This beam forms the right side of a laser engraver's frame and is the track for one end of its gantry. Positions count from the beam's middle. Cross beams 20 mm square, with M5 threads in their ends, butt against its inner face at ±270 mm. Feet of 2 mm sheet, with a 2 mm inside bend radius, wrap its outer corners; their inner end faces are 560 mm apart. They take M5 screws through the side at ±240 and ±270 mm, and one on the centreline at each end. Three wheels of 24 mm diameter with 45° flanks run along it, their axes 20 mm above and below its centreline. A belt 6 mm wide and 1.35 mm thick lies along the top and is gripped at ±270 mm. Indoors, the beam may carry 490 N at its middle. The yearly need is 20,000.

Track, belt channel and structure all run the full length, so one extrusion in 6063-T6 can hold them. I make it 20 mm square and 560 mm long, with a V-slot above and below. Each mouth narrows at 45° from 9.2 to 6.2 mm to guide the wheels. Behind it, an 11 mm wide pocket holds the nut whose screw grips the belt, and the belt lies on the floor, 6.5 mm down.

The 4.2 mm core is tapped M5 at both ends. Holes of 5.5 mm at ±270 mm let the corner screws through into the cross beams, and M5 threads at ±240 mm hold the feet. A 2 mm chamfer on each outer end corner clears the foot's bend, because its two edges lie where the 2 mm radius runs out into the flats. With a 1.5 mm chamfer they would foul the radius by 2 − √(2² − 0.5²) = 0.06 mm, and the foot couldn't seat flat on both faces. The side wall is 2.3 mm thick, so the chamfer leaves 0.3 mm of it at the end face and has little room to grow.

With a second moment of about 7,100 mm⁴, the stress is 490 × 560 / 4 × 10 / 7,100 = 97 MPa, below a yield of about 170 MPa.

The part in CadQuery (millimetres):

```python
"""Right beam."""

import cadquery as cq

BOTH = (-1, 1)
CLEAR = {2: 2.4, 2.5: 2.9, 3: 3.4, 4: 4.5, 5: 5.5}  # ISO 273 medium
FRAME_L = 560
BEAM = 20
CROSS_X = (FRAME_L - BEAM) / 2
BEAM_R, CORE_D = 0.5, 4.2
SLOT_MOUTH, SLOT_FLOOR, SLOT_LIP = 4.6, 3.5, 8.2
V_SLOT = [(SLOT_MOUTH, 10), (3.1, 8.5), (3.1, SLOT_LIP), (5.5, SLOT_LIP), (5.5, 6.2), (3.1, SLOT_FLOOR)]  # 20 series V-slot, half
BEAM_VOID = [(5, -3.4), (7.7, -6.3), (7.7, 6.3), (5, 3.4)]
BEAM_END_CHAMFER = 2  # clears the inside of the foot's bend, radius 2; at 2.3 it would cut through the side wall
SIDE_END_THREAD = 7.2
FOOT_LEG = 46
FOOT_SCREW_IN = 6
FOOT_SCREW_X = FRAME_L / 2 - FOOT_LEG + FOOT_SCREW_IN


def mirrored(half):
    """Closes the right half of an outline about x = 0."""
    return [*half, *[(-x, y) for x, y in reversed(half)]]


def beam(length):
    """V-slots above and below, closed sides, and a core that takes an M5 tap."""
    body = cq.Workplane("XY").box(length, BEAM, BEAM).edges("|X").fillet(BEAM_R)
    core = cq.Workplane("YZ").circle(CORE_D / 2).extrude(length / 2, both=True)
    slot = cq.Workplane("YZ").polyline(mirrored(V_SLOT)).close().extrude(length / 2, both=True)
    void = (
        cq.Workplane("YZ")
        .polyline(BEAM_VOID)
        .close()
        .extrude(length / 2, both=True)
        .edges("|X")
        .fillet(0.5)
    )
    body = body.cut(core)
    for angle in (0, 180):
        body = body.cut(slot.rotate((0, 0, 0), (1, 0, 0), angle))
        body = body.cut(void.rotate((0, 0, 0), (1, 0, 0), angle))
    return body


side = -1

part = beam(FRAME_L)
for s in BOTH:
    part = part.cut(
        cq.Workplane("YZ", origin=(s * FRAME_L / 2, 0, 0)).circle(5 / 2).extrude(-s * SIDE_END_THREAD)
    )
for x, d in ((CROSS_X, CLEAR[5]), (FOOT_SCREW_X, 5)):
    part = part.cut(
        cq.Workplane("XZ").pushPoints([(s * x, 0) for s in BOTH]).circle(d / 2).extrude(BEAM, both=True)
    )
part = part.cut(
    cq.Workplane("XY")
    .pushPoints([(s * FRAME_L / 2, side * BEAM / 2) for s in BOTH])
    .polygon(4, 2 * BEAM_END_CHAMFER)
    .extrude(BEAM, both=True)
)

result = part
```
